- Lower piston and rod of an air gripper, moving both fingers. Heights are from its underside.
- Runs 3.6 mm in a honed 16 mm bore, with 121 N up or 91 N down at 0.6 MPa.
- Lands on a stop rim 12 to 14 in diameter. In that position a 1 mm air hole in the bore wall spans heights 0.1 to 1.1 and must stay open.
- Carries a 16 x 11 x 1.6 packing, a split magnet ring 15.5 x 12 x 2, and a rubbery stop ring 10 x 7.2 x 1.5 on top of the head.
- A second piston slides on the rod with an 8 mm U-cup, whose lips are 7.6 across when free. It is fitted over the rod's top end.
- At 32.96, a 2 mm cross pin carries two rollers, 3.57 x 2.2, side by side. Two finger arms, 3.4 wide together, reach them from both sides and dip to 28.9.
- 10,000 a year, put together by hand.

Head, rod and grooves share one axis, so I turn them in one chucking from 6061-T6, then mill the clevis and hard anodise for wear.

The head is 15.9, with a foot of 14.6 x 1.4 below it; that keeps the full diameter above the air hole. Packing and magnet sit between lands of 1 mm. A 7.2 neck holds the stop ring.

The rod is 7.95. Its top 7.4 mm is a clevis only 7.4 across, which passes inside the U-cup's lips without touching; a 15 degree ramp then opens them onto the rod. The slit ends above that ramp, so the seal never runs over it. It is 3.7 wide for the arms, and its floor at 28.4 clears them by 0.5.

Two loose rollers and a pin are awkward by hand. A hollow ledge of 8 mm radius in each cheek therefore holds the pair in line with the hole until the pin is through.

CAD program (build123d, mm):

```python
"""Piston A."""

import math
from build123d import *

LEAD_IN = 0.3
BODY_H = 44.6
PIVOT_X = 8
PIVOT_DROP = 3.9
PIVOT_Z = BODY_H - PIVOT_DROP
BORE = 16
RECESS_DEPTH = 1.5
ARM_SLOT_W = 3.6
SHUT_ANGLE = 9.5  # each finger, inward; the rated -10 degrees between them lies inside this
CENTRE_HOLE = 2.05
PISTON_GROOVE_D = 11  # Z-section piston seal 16 x 11 x 1.6
PISTON_GROOVE_W = 2
ROD = 8
PISTON_D = BORE - 0.1  # 0.05 of play is left when both are hard anodised
ROD_D = ROD - 0.05  # 8 f8 for the U-cup, once hard anodised
ROD_BORE = ROD + 0.05
ROD_RAMP = 15  # leads the rod seal from the clevis onto the rod, below the slit
FOOT_D = 14.6
FOOT_H = 1.4  # keeps the piston's land above the air hole in the bore wall
LAND = 1
MAGNET_BORE = 12
MAGNET_H = 2
MAGNET_GROOVE_W = MAGNET_H + 0.2
BUMPER_H = 1.5
NECK_D = 7.2  # holds the bumper
A_SEAL_Z = FOOT_H + LAND
A_MAGNET_Z = A_SEAL_Z + PISTON_GROOVE_W + LAND
A_HEAD_H = A_MAGNET_Z + MAGNET_GROOVE_W + LAND
CLEVIS_D = 7.4  # passes inside the rod seal's lips
CLEVIS_L = 7.4
CLEVIS_W = 4.6
CLEVIS_OVER_PIN = 2.5
CRADLE_D = 16  # a hollow ledge in each cheek holds the centre rollers in line until the pin is in
CRADLE_DEPTH = CLEVIS_OVER_PIN + ARM_SLOT_W / 2 + 0.15
SLIT_W = 3.7  # between the ledges, for the fingers' arms
SLIT_DEPTH = 7.1
CAP_H = 3.4
CAP_STOP_H = 0.5
RING_T = 1


def tan(degrees):
    return math.tan(math.radians(degrees))


def centre_pin_z(outward):
    """The height of the centre pin with the fingers so many degrees outward."""
    return PIVOT_Z + PIVOT_X * tan(outward)


CAP_Z = RECESS_DEPTH + RING_T
A_Z = CAP_Z + CAP_H + CAP_STOP_H
PIN_Z = centre_pin_z(-SHUT_ANGLE)
A_PIN_Z = PIN_Z - A_Z
A_LENGTH = A_PIN_Z + CLEVIS_OVER_PIN
ROD_END = A_LENGTH - CLEVIS_L - (ROD_D - CLEVIS_D) / 2 / tan(ROD_RAMP)
HANGING = (Align.CENTER, Align.CENTER, Align.MAX)


def half_section(points):
    """The half section of a round piece, from (diameter, z) points."""
    with BuildSketch(Plane.XZ) as section:
        with BuildLine():
            Polyline([(d / 2, z) for d, z in points], close=True)
        make_face()
    return section.sketch


def groove(inner, outer, z, width):
    """A square groove round the z axis."""
    revolve(half_section([(inner, z), (outer, z), (outer, z + width), (inner, z + width)]), Axis.Z, mode=Mode.SUBTRACT)


def rims(part, d):
    """The round edges of that diameter, from the lowest up."""
    return part.edges().filter_by(GeomType.CIRCLE).filter_by(lambda edge: abs(edge.radius - d / 2) < 1e-4).sort_by(Axis.Z)


with BuildPart() as piston:
    revolve(half_section([
        (0, 0), (FOOT_D, 0), (FOOT_D, FOOT_H), (PISTON_D, FOOT_H), (PISTON_D, A_HEAD_H), (ROD_D, A_HEAD_H),
        (ROD_D, ROD_END), (CLEVIS_D, A_LENGTH - CLEVIS_L), (CLEVIS_D, A_LENGTH), (0, A_LENGTH)]), Axis.Z)
    chamfer([rims(piston, FOOT_D)[0], *rims(piston, PISTON_D), rims(piston, CLEVIS_D)[-1]], LEAD_IN)
    groove(PISTON_GROOVE_D, BORE, A_SEAL_Z, PISTON_GROOVE_W)
    groove(MAGNET_BORE, BORE, A_MAGNET_Z, MAGNET_GROOVE_W)
    groove(NECK_D, ROD_BORE, A_HEAD_H, BUMPER_H)

    # Clevis: slit, the rollers' cradle, and the pin's hole with its lead-in
    with Locations((0, 0, A_LENGTH)):
        Box(BORE, SLIT_W, SLIT_DEPTH, align=HANGING, mode=Mode.SUBTRACT)
    with Locations((0, 0, A_LENGTH - CRADLE_DEPTH + CRADLE_D / 2)):
        Cylinder(CRADLE_D / 2, CLEVIS_W, rotation=(90, 0, 0), mode=Mode.SUBTRACT)
    with Locations(Plane((0, -CLEVIS_D / 2, A_PIN_Z), z_dir=(0, -1, 0))):
        CounterSinkHole(CENTRE_HOLE / 2, CENTRE_HOLE / 2 + LEAD_IN, counter_sink_angle=90)

result = piston.part
```
